In each wheel of a polar rover a pinion on the fixed axle's side drives the rotating outer hub, and this part takes the torque from one to the other. It also holds the outer wheel bearing. Measured inboard from the hub's seat face, the pinion's teeth (22, module 3, 20°) lie from 20 to 52 mm, with 105 mm between centres. The bearing's cup, 80 mm across and 16 mm wide, has its back at 43 mm. The hub offers an 88 mm bore, 5 mm deep, and six holes for M10 screws on a 104 mm circle. Disc springs 70 mm across must pass in from outboard to the bearing. Peak torque is 705 N m; the cup adds up to 11 kN radially, most of it in answer to the tooth force, and 7 kN of preload toward inboard. Four a year, for use at −40 °C.

At 105 mm between centres and module 3, a 22-tooth pinion needs 48 teeth here. The peak tooth force is 705 N m / 0.072 m = 9.8 kN, which calls for hardened teeth: 16MnCr5, turned, hobbed and case hardened, with the seats ground afterwards.

Gear and bearing seat are one piece, so the teeth run true to the axle whatever play the hub has. The teeth are 30 mm wide and lie within the pinion's 32 mm.

- **Cup seat:** 79.96 mm, a light press fit, with an 8 mm thick shoulder behind the cup that takes the preload.
- **Outboard bore:** 81 mm, which lets the cup and the 70 mm springs in.
- **Boss:** 124 mm across. This is less than the teeth's root circle of 136.5 mm, so the hob runs out freely. It leaves 5 mm of metal outside the six M10 threads.
- **Spigot:** 87.95 mm across and 4 mm long, to centre the hub.

CAD program (build123d, mm):

```python
"""Wheel gear. Z runs outboard along the axle, and the hub's seat face is at z = 411 (HUB_Z)."""

import math
from functools import cache
from build123d import *

WHEEL_M = 3
WHEEL_GEAR = 48
HUB_Z = 411
GEAR_Z = 360
OUTER_CUP_Z = 368
GEAR_SCREW_R = 52
GEAR_W = 30
PITCH = {3: 0.5, 4: 0.7, 5: 0.8, 6: 1, 8: 1.25, 10: 1.5, 12: 1.75, 16: 2, 24: 1.5}
BACKLASH = 0.2
CUP_SEAT = {32203: 39.96, 30208: 79.96, 30211: 99.94}  # press fits for the cups of the taper roller bearings
DOWN = (Align.CENTER, Align.CENTER, Align.MAX)
Z = Vector(0, 0, 1)


def polar(r, degrees):
    return r * math.cos(math.radians(degrees)), r * math.sin(math.radians(degrees))


def ring_of(r, count, z=0, start=0, down=False):
    """Places on a bolt circle."""
    return [Rot(0, 0, start + 360 * k / count) * Pos(r, 0, z) * Rot(180 * down, 0, 0) for k in range(count)]


def steps(z, *lengths):
    """Corners (radius, z) of a stepped contour that starts at z, from (diameter, ends at) pairs."""
    corners = []
    for d, end in lengths:
        corners += [(d / 2, z), (d / 2, end)]
        z = end
    return corners


def lathe_section(outside, inside=(), edge=0.5):
    """Half section of a turned piece from its two contours, both by rising z; square outer corners get a lead-in chamfer."""
    inside = list(inside) or [(0, outside[0][1]), (0, outside[-1][1])]
    loop, corners = [Vector(p) for p in list(outside) + inside[::-1]], []
    for a, b, c in zip(loop[-1:] + loop, loop, loop[1:] + loop[:1]):
        before, after = (b - a).normalized(), (c - b).normalized()
        if edge and b.X > 0 and before.cross(after).Z > 0.99 and min((b - a).length, (c - b).length) > 2.4 * edge:
            corners += [b - before * edge, b + after * edge]
        else:
            corners.append(b)
    return Plane.XZ * Face(Wire.make_polygon(corners))


def tapped(d, depth=None):
    """Threaded hole at the current places; a blind one is drilled three pitches deeper."""
    Hole(d / 2, depth) if depth is None else Cylinder(d / 2, depth, align=DOWN, mode=Mode.SUBTRACT)
    if depth:
        Cylinder(round(d - PITCH[d] + 0.01, 1) / 2, depth + 3 * PITCH[d], align=DOWN, mode=Mode.SUBTRACT)


def gear_face(module, teeth):
    """Involute spur gear, 20 degrees, with a tooth on +X."""
    pitch = module * teeth / 2
    base, root, tip = pitch * math.cos(math.radians(20)), pitch - 1.25 * module, pitch + module
    involute = lambda r: math.degrees(math.tan(a := math.acos(min(base / r, 1))) - a)
    half = lambda r: 90 / teeth - math.degrees(BACKLASH / 2 / pitch) + involute(pitch) - involute(r)
    low, edges = max(base, root), []
    radii = [low + (tip - low) * f for f in (0, 0.08, 0.25, 0.5, 0.75, 1)]
    for k in range(teeth):
        at = 360 * k / teeth
        rise, fall = [polar(r, at - half(r)) for r in radii], [polar(r, at + half(r)) for r in radii]
        feet = [polar(root, at + turn) for turn in (-half(root), half(root), 360 / teeth - half(root))]
        edges += [Edge.make_spline(rise), Edge.make_three_point_arc(rise[-1], polar(tip, at), fall[-1]), Edge.make_spline(fall[::-1]), Edge.make_line(feet[1], feet[2])]
        if base > root:
            edges += [Edge.make_line(feet[0], rise[0]), Edge.make_line(fall[0], feet[1])]
    return Face(Wire(edges))


def cut_teeth(module, teeth, z0, z1):
    gaps = Face(Wire.make_circle(module * teeth / 2 + 2 * module)) - gear_face(module, teeth)
    extrude(Pos(0, 0, z0) * gaps, amount=z1 - z0, dir=Z, mode=Mode.SUBTRACT)


@cache
def make_wheel_gear():
    with BuildPart() as gear:  # also the seat of the outer bearing
        revolve(lathe_section(steps(GEAR_Z, (WHEEL_M * (WHEEL_GEAR + 2), GEAR_Z + GEAR_W), (124, HUB_Z), (87.95, HUB_Z + 4)), steps(GEAR_Z, (70, OUTER_CUP_Z), (CUP_SEAT[30208], OUTER_CUP_Z + 18), (81, HUB_Z + 4))), Axis.Z)
        cut_teeth(WHEEL_M, WHEEL_GEAR, GEAR_Z, GEAR_Z + GEAR_W)
        with Locations(ring_of(GEAR_SCREW_R, 6, HUB_Z)):
            tapped(10, 15)
    return gear.part


result = make_wheel_gear()
```
